Main housing of the right wheel's gearbox, grease-filled, 5 a year. Distances in mm from the axle: u outboard from the gearbox's middle, v rearward, h up.

- Cover: closes it at u −30.
- Axle: gear 56.3 across; bearing housing at u 40, spigot 40, four M4 on 56.
- Countershaft, v 37.3, h −3.8: wheel 45 across, bearing 22 × 7 from u 30, with a 0.3 shim behind it.
- Worm, along v at u 0, h 24: bearing 26 × 8 from v 65.5; cap at v 72, three M4 on 36.
- Motor plate at v −34: spigot 26 round the worm; M4 at (u, h) ±24, 52 and ±10, −27.
- Upright release shaft, 14 across, with a collar 18 across from h 55 up: u −16, v 37.3. Detent, M8, and sensor, M8 × 1, enter from behind at h 42 and −3.8.
- Grease plug, M6, from behind at u 22, h 0.
- Frame plate at h 58: M5 at (u, v) 31, −10; 31, 24; 31, 58; −6, 62.

Wheel load: 800 N upward at u 90. Worm thrust: 340 N.

Five a year don't pay for a casting pattern, so the case is milled from a 6061-T6 block, 106 × 92 × 70 mm, in five set-ups.

One pocket, 60 mm deep, opens toward the cover, so both shafts go in together, in mesh. Its lower front corner has a 29 mm radius. That follows the axle gear with about 1.4 mm to spare and leaves solid metal for the lower motor-plate screws.

The outboard and rear walls are 10 mm, enough for the bearing seats. The top is 22 mm thick: it guides the release shaft over 19 mm and takes M5 threads 13 mm deep. The front and bottom are 4.5 mm.

The wheel tries to lever the case off its plate about the outboard edge: 800 N × 50 mm = 40 N m. The inboard bolt, 46 mm away, would hold that alone with 870 N.

Two reamed 4 mm dowel holes, placed within 0.02 mm, keep the cover's bearings in line. Five M4 screws close the joint.

The model, in build123d:

```python
"""Right gear case. x is u and z is h. The left case is drawn with y along v, then mirrored: in the result y runs forward, against v."""

import math
from functools import cache
from build123d import *

LEAD_IN = 0.4
CASE_U, COVER_T, CASE_WALL = 40, 10, 10
CASE_FRONT, CASE_REAR, CASE_BOTTOM, CASE_TOP = -34, 72, -34, 58
CASE_ROOM = [(-29.5, -29.5, 29), (62, -29.5, 22), (62, 36, 12), (-29.5, 36, 12)]
CASE_BOLTS = [(31, -10), (31, 24), (31, 58), (-6, 62)]
COVER_SCREWS, COVER_DOWELS = [(-12, 47), (20, 47), (66, 50), (64, -26), (-25, -25)], [(4, 47), (67, 5)]
GREASE_AT = (22, 0)
FLANGE_SPIGOT = 26
FLANGE_SCREWS = [(-24, 52), (24, 52), (-10, -27), (10, -27)]
MOTOR_H = 24
SPUR_MODULE = 1.25
PINION_TEETH = 17
GEAR_TEETH = 43
WORM_CENTRES = 27.8
THRUST_V = 65.5
CAP_PCD = 36
DETENT_H = 42
SENSOR_D = 8
HOUSING_SPIGOT = 40
HOUSING_PCD = 56
LEVER_U = -16
SPINDLE_D = 14
BEARINGS = {"629": (9, 26, 8), "608": (8, 22, 7), "6902": (15, 28, 7), "6002": (15, 32, 9)}
SHIM = 0.3
X, Y, Z = Vector(1, 0, 0), Vector(0, 1, 0), Vector(0, 0, 1)
UP = (Align.CENTER, Align.CENTER, Align.MIN)


def sin(a):
    return math.sin(math.radians(a))


def cos(a):
    return math.cos(math.radians(a))


SPUR_CENTRES = SPUR_MODULE * (PINION_TEETH + GEAR_TEETH) / 2
COUNTER_H = MOTOR_H - WORM_CENTRES
COUNTER_V = math.sqrt(SPUR_CENTRES**2 - COUNTER_H**2)
SPLIT_U, FLOOR_U = COVER_T - CASE_U, CASE_U - CASE_WALL


def at(point, z=Z, x=None):
    return Location(Plane(origin=Vector(point), x_dir=x, z_dir=z))


def outline(points, plane=Plane.XY):
    """A polygon; a third number rounds that corner."""
    area = sum(a[0] * b[1] - b[0] * a[1] for a, b in zip(points, [*points[1:], points[0]]))
    with BuildSketch(plane) as shape:
        Polygon(*[p[:2] for p in (points if area > 0 else points[::-1])], align=None)
        for p in points:
            if len(p) > 2 and p[2]:
                fillet(shape.vertices().sort_by_distance((p[0], p[1], 0))[0], p[2])
    return shape.sketch


def square(x0, y0, x1, y1, r=0, plane=Plane.XY):
    return outline([(x0, y0, r), (x1, y0, r), (x1, y1, r), (x0, y1, r)], plane)


def circle_of(d, count, start=45):
    return [(d / 2 * cos(start + k * 360 / count), d / 2 * sin(start + k * 360 / count)) for k in range(count)]


def pegs(points, d, length, way=Z, mode=Mode.ADD):
    with Locations(*[at(p, way) for p in points]):
        Cylinder(d / 2, length, align=UP, mode=mode)


def holes(points, d, depth, way=Z, mouth=0):
    """Holes from the points along way; mouth is the diameter of a 90 degree countersink or lead-in."""
    pegs(points, d, depth, way, Mode.SUBTRACT)
    if mouth:
        with Locations(*[at(p, way) for p in points]):
            Cone(mouth / 2, d / 2, (mouth - d) / 2, align=UP, mode=Mode.SUBTRACT)


def seats(points, d, depth, way=Z):
    holes(points, d, depth, way, d + 2 * LEAD_IN)


def other_hand(part):
    return mirror(part, about=Plane.XZ)


def case_outline(u):
    return square(CASE_FRONT, CASE_BOTTOM, CASE_REAR, CASE_TOP, 2, Plane.YZ.offset(u))


def bearing_seat(size, point, way, play=0):
    bore, outside, width = BEARINGS[size]
    depth = width + SHIM + play
    seats([point], outside, depth, way)
    holes([point], outside - 4, depth + 0.6, way)  # clear of the inner ring


def cap_screws():
    return [(u, MOTOR_H + h) for u, h in circle_of(CAP_PCD, 3, 90)]


@cache
def make_left_gear_case():
    """Filled with grease; cover, flange and axle housing go on with liquid gasket"""
    with BuildPart() as case:
        extrude(case_outline(SPLIT_U), CASE_U - SPLIT_U)
        extrude(outline(CASE_ROOM, Plane.YZ.offset(SPLIT_U)), FLOOR_U - SPLIT_U, mode=Mode.SUBTRACT)
        bearing_seat("608", (FLOOR_U, COUNTER_V, COUNTER_H), X)
        seats([(0, CASE_REAR, MOTOR_H)], BEARINGS["629"][1], CASE_REAR - THRUST_V, -Y)
        holes([(0, CASE_REAR, MOTOR_H)], BEARINGS["629"][1] - 4, 22, -Y)
        holes([(u, CASE_REAR, h) for u, h in cap_screws()], 4, 11, -Y)
        holes([(LEVER_U, CASE_REAR, DETENT_H)], 8, CASE_REAR - COUNTER_V, -Y)
        holes([(LEVER_U, CASE_REAR, COUNTER_H)], SENSOR_D, 11, -Y)
        holes([(GREASE_AT[0], CASE_REAR, GREASE_AT[1])], 6, 11, -Y)
        seats([(CASE_U, 0, 0)], HOUSING_SPIGOT, CASE_WALL, -X)
        holes([(CASE_U, v, h) for v, h in circle_of(HOUSING_PCD, 4)], 4, 12, -X)
        seats([(0, CASE_FRONT, MOTOR_H)], FLANGE_SPIGOT, 18, Y)
        holes([(u, CASE_FRONT, h) for u, h in FLANGE_SCREWS], 4, 11, Y)
        holes([(SPLIT_U, v, h) for v, h in COVER_SCREWS], 4, 13, X)
        holes([(SPLIT_U, v, h) for v, h in COVER_DOWELS], 4, 7, X)
        holes([(u, v, CASE_TOP) for u, v in CASE_BOLTS], 5, 13, -Z)
        holes([(LEVER_U, COUNTER_V, CASE_TOP)], SPINDLE_D + 4.5, 3, -Z)
        seats([(LEVER_U, COUNTER_V, CASE_TOP - 3)], SPINDLE_D, 20, -Z)
    return case.part


@cache
def make_right_gear_case():
    return other_hand(make_left_gear_case())


result = make_right_gear_case()
```
